A pallet shuttle's travel drive ends in nine like gears. Eight sit on wheel axles; the ninth sits on a shaft that drives two wheels alone.

- Mate: a 28-tooth pinion, module 2.5, 20° pressure angle, 20 mm wide, at 85 mm centres.
- Axle seats: 27.96 mm, with an 8 × 7 × 16 mm key; up to 28 N m.
- Shaft seat: 28.05 mm, same key; 110 N m at peak.
- On the axles the gear is clamped between a bearing's inner ring, 40 mm outside, and a 38 mm locknut. The seat is 20 mm long.
- The bearing's fixed housing, 72 mm in diameter, ends level with the inner ring.
- The gear runs in a closed, greased case, in a room of 53.75 mm radius.
- 1,800 a year.

The centre distance fixes 40 teeth: 2.5 × (40 + 28)/2 = 85 mm. The tip diameter is 105 mm, which leaves 1.25 mm in the case.

The ninth gear sets the strength. At 110 N m the tooth force is 2.2 kN. Over an 18 mm face, with a form factor of 0.39, the root sees 2,200/(18 × 2.5 × 0.39) = 125 MPa. The gear is hobbed from 16MnCr5 and case hardened for its flanks. The bore is ground afterwards to 28 mm.

On an axle the key carries the torque. On the 28.05 mm shaft the key alone would be overloaded, but the 0.05 mm press fit grips far above 110 N m.

A boss 38 mm in diameter and 2 mm long bears on the inner ring only and keeps the toothed disc 2 mm off the fixed housing. The 18 mm face is 2 mm narrower than the pinion's, so small errors along the axis do not cost tooth contact.

The part in CadQuery (millimetres):

```python
"""Wheel gear."""

import math
import cadquery as cq

ABUTMENT_D = 38
MODULE = 2.5
GEAR_TEETH = 40
BACKLASH = 0.12
GEAR_BORE, GEAR_W, GEAR_BOSS = 28, 18, 2
GEAR_L = GEAR_W + GEAR_BOSS
KEYS = {6: (6, 3.5, 2.8), 8: (7, 4, 3.3)}       # DIN 6885 by width: height, depth in the shaft, depth in the hub


def polar(r, angle, x=0, y=0):
    return x + r * math.cos(math.radians(angle)), y + r * math.sin(math.radians(angle))


def toothed_outline(module, teeth, z):
    """The outline of a 20 degree involute gear, out to just beyond its tips. A tooth stands on +X."""
    pitch = module * teeth / 2
    base, root, tip = pitch * math.cos(math.radians(20)), pitch - 1.25 * module, pitch + 1.1 * module
    involute = lambda r: math.degrees(math.tan(math.acos(base / r)) - math.acos(base / r))
    half = lambda r: 90 / teeth - math.degrees(BACKLASH / pitch / 2) + involute(pitch) - involute(max(r, base))
    radii = [max(base, root) + (tip - max(base, root)) * k / 4 for k in range(5)]
    path = cq.Workplane("XY", origin=(0, 0, z)).moveTo(*polar(root, -half(root)))
    for k in range(teeth):
        a = 360 * k / teeth
        rising = [polar(r, a - half(r)) for r in radii]
        falling = [polar(r, a + half(r)) for r in reversed(radii)]
        path = (
            path.lineTo(*rising[0])
            .spline(rising[1:], includeCurrent=True)
            .lineTo(*falling[0])
            .spline(falling[1:], includeCurrent=True)
            .lineTo(*polar(root, a + half(root)))
            .threePointArc(polar(root, a + 180 / teeth), polar(root, a + 360 / teeth - half(root)))
        )
    return path.close()


def hub_keyway(width, bore, z=0):
    return cq.Workplane("XY", origin=(0, 0, z)).rect(bore / 2 + KEYS[width][2], width, centered=(False, True))


module = MODULE
teeth = GEAR_TEETH
key = 8
chamfer = 0.5
length = GEAR_L

boss_r = ABUTMENT_D / 2
tip_r = module * (teeth + 2) / 2
bore_r = GEAR_BORE / 2

gear = (
    cq.Workplane("XZ")
    .polyline([
        (boss_r - chamfer, 0),
        (boss_r, -chamfer),
        (boss_r, -GEAR_BOSS),
        (tip_r - chamfer, -GEAR_BOSS),
        (tip_r, -GEAR_BOSS - chamfer),
        (tip_r, -length + chamfer),
        (tip_r - chamfer, -length),
        (bore_r + chamfer, -length),
        (bore_r, -length + chamfer),
        (bore_r, -chamfer),
        (bore_r + chamfer, 0),
    ])
    .close()
    .revolve(360, (0, 0, 0), (0, 1, 0))
)
gear = gear.cut(hub_keyway(key, GEAR_BORE).extrude(-length))
gear = gear.intersect(toothed_outline(module, teeth, 1).extrude(-length - 2))

result = gear
```
